- Joins a drone's leg to the underside of its body; 4,000 a year.
- Datum: where the leg's axis meets the flat underside. x points to the body's middle line, y toward its nearer end, z up.
- Body: M5 threads at (21,-26.5), (-36,-6.5) and (-16,76.5), reached from below.
- Leg: aluminium tube 25 mm across, leaning 17° off vertical, toward -x and +y, 25° from the y direction. Its top end lies 12 mm down the axis.
- The leg must come out for repair with a hex key and a spanner.
- Hard landing: 650 N upward at the foot, at x -67, y 63.
- Mud, spray and hosing.

The foot stands outside the three threads, so a landing tries to lever the socket off. About the line through the two outer screws the foot is 46 mm out and the inner screw 60 mm in. That screw therefore pulls with 650 × 46 / 60 = 500 N, easy for an M5.

A leaning sleeve on a three-cornered flange would be slow to mill, so I die-cast it in A380. The flange is 6 mm thick, with a web 3.3 to 4 mm thick running out to the farthest screw. The sleeve reaches 52 mm down the axis with a wall of about 3 mm. Its lower 40 mm are bored to 25.1 mm, and the narrower hole above leaves a shoulder on which the leg's end bears.

A slit 2 mm wide at the top runs down one side between two ears. One M4 screw across them closes the sleeve on the tube, so the leg needs no hole here, where it bends most.

The part in CadQuery (millimetres):

```python
"""Opposite leg socket. The origin is the brief's datum, but z runs up the leg's axis and x the way the leg leans, so the body's underside (the belly plate) lies 17° aslant."""

from math import atan2, cos, degrees, hypot, radians, sin, tan
import cadquery as cq

LEG_SPOTS = [(148, 165), (205, 185), (185, 268)]
LEG_TOP = (169, 191.5)
LEG_LEAN = 17
LEG_SPLAY = 25
LEG_START = 12
LEG_SEAT, SEAT_DEPTH, SEAT_FLANGE = 25.1, 52, 6


def slope(angle):
    return tan(radians(angle))


def slab(length, width, corner):
    return cq.Sketch().rect(length, width).vertices().fillet(corner)


def turned(points):
    """A (radius, height) outline revolved about z."""
    return cq.Workplane("XZ").polyline(points).close().revolve(360, (0, 0), (0, 1))


# a socket's x is the way its leg leans
LEG_PLACE = cq.Location((*LEG_TOP, 0), (0, 0, 1), 90 - LEG_SPLAY)
SEAT_SPOTS = [(LEG_PLACE.inverse * cq.Location((x, y, 0))).toTuple()[0][:2] for x, y in LEG_SPOTS]

# the belly plate as the socket sees it: the leg runs down -z
lean = radians(LEG_LEAN)
SEAT_TILT = cq.Plane(origin=(0, 0, 0), xDir=(cos(lean), 0, -sin(lean)), normal=(sin(lean), 0, cos(lean)))
SEAT_EAR, SEAT_EAR_W, SEAT_SLIT = 19.5, 12, 2


def leg_socket_casting():
    """A slit sleeve on a three-cornered flange, with a web along its long arm; a screw across the slit grips the leg."""
    margins = [((-7, 7), (-7, -5)), ((-5, -7), (5, -7)), ((7, -6), (7, 7))]
    lobes = [SEAT_TILT.toWorldCoords((x + i, y + j, 0)) for (x, y), corners in zip(SEAT_SPOTS, margins) for i, j in corners]
    points = [(p.x, p.y) for p in lobes]
    flange = (
        cq.Workplane("XY", origin=(0, 0, 14))
        .placeSketch(cq.Sketch().polygon(points + points[:1]).vertices().fillet(4))
        .extrude(-50, taper=0.7)
        .cut(cq.Workplane(SEAT_TILT).workplane(offset=-SEAT_FLANGE).rect(300, 300).extrude(-100))
    )

    x, y = SEAT_SPOTS[2]
    toe = SEAT_TILT.toWorldCoords((0.85 * x, 0.85 * y, 0.5 - SEAT_FLANGE))
    angle, reach = atan2(toe.y, toe.x), hypot(toe.x, toe.y)
    underside = cq.Plane(origin=toe.toTuple(), normal=(-cos(angle) * slope(8), -sin(angle) * slope(8), 1))
    web = (
        cq.Workplane("XY")
        .center(reach / 2, 0)
        .placeSketch(slab(reach, 4.4, 1.2))
        .extrude(-SEAT_DEPTH, taper=1)
        .rotate((0, 0, 0), (0, 0, 1), degrees(angle))
        .cut(cq.Workplane(underside).rect(300, 300).extrude(-100))
    )

    r = (LEG_SEAT + 6) / 2
    sleeve = turned([(0, -SEAT_DEPTH), (r, -SEAT_DEPTH), (r + (SEAT_DEPTH + 10) * slope(0.7), 10), (0, 10)])
    ear = (
        cq.Workplane("XY", origin=(2 - SEAT_EAR, 0, 10))
        .placeSketch(slab(14, SEAT_EAR_W + 1.2, 2))
        .extrude(-SEAT_DEPTH - 10, taper=0.65)
    )

    r = LEG_SEAT / 2
    core = turned([(0, 12), (r - 2.2, 12), (r - 1.8, -LEG_START - 0.5), (r - 0.9, -LEG_START - 0.5), (r - 0.3, -SEAT_DEPTH), (0, -SEAT_DEPTH)])
    slit = (
        cq.Workplane("YZ")
        .polyline([(-SEAT_SLIT / 2, 12), (SEAT_SLIT / 2, 12), (SEAT_SLIT / 2 + 0.7, -SEAT_DEPTH), (-SEAT_SLIT / 2 - 0.7, -SEAT_DEPTH)])
        .close()
        .extrude(-40)
    )
    return (
        flange.union(web)
        .union(sleeve)
        .union(ear)
        .cut(cq.Workplane(SEAT_TILT).rect(300, 300).extrude(100))
        .cut(core)
        .cut(slit)
    )


def make_leg_socket():
    seat = cq.Workplane("XY", origin=(0, 0, -SEAT_DEPTH)).circle(LEG_SEAT / 2).extrude(SEAT_DEPTH - LEG_START)
    screws = cq.Workplane(SEAT_TILT).pushPoints(SEAT_SPOTS).circle(5.5 / 2).extrude(-SEAT_FLANGE - 0.5)
    cross_hole = (
        cq.Workplane("XZ", origin=(-SEAT_EAR, 0, 8 - SEAT_DEPTH))
        .circle(4.5 / 2)
        .extrude((SEAT_EAR_W + 1) / 2, both=True)
    )
    return leg_socket_casting().cut(seat).cut(screws).cut(cross_hole)


result = make_leg_socket().mirror("XZ")
```
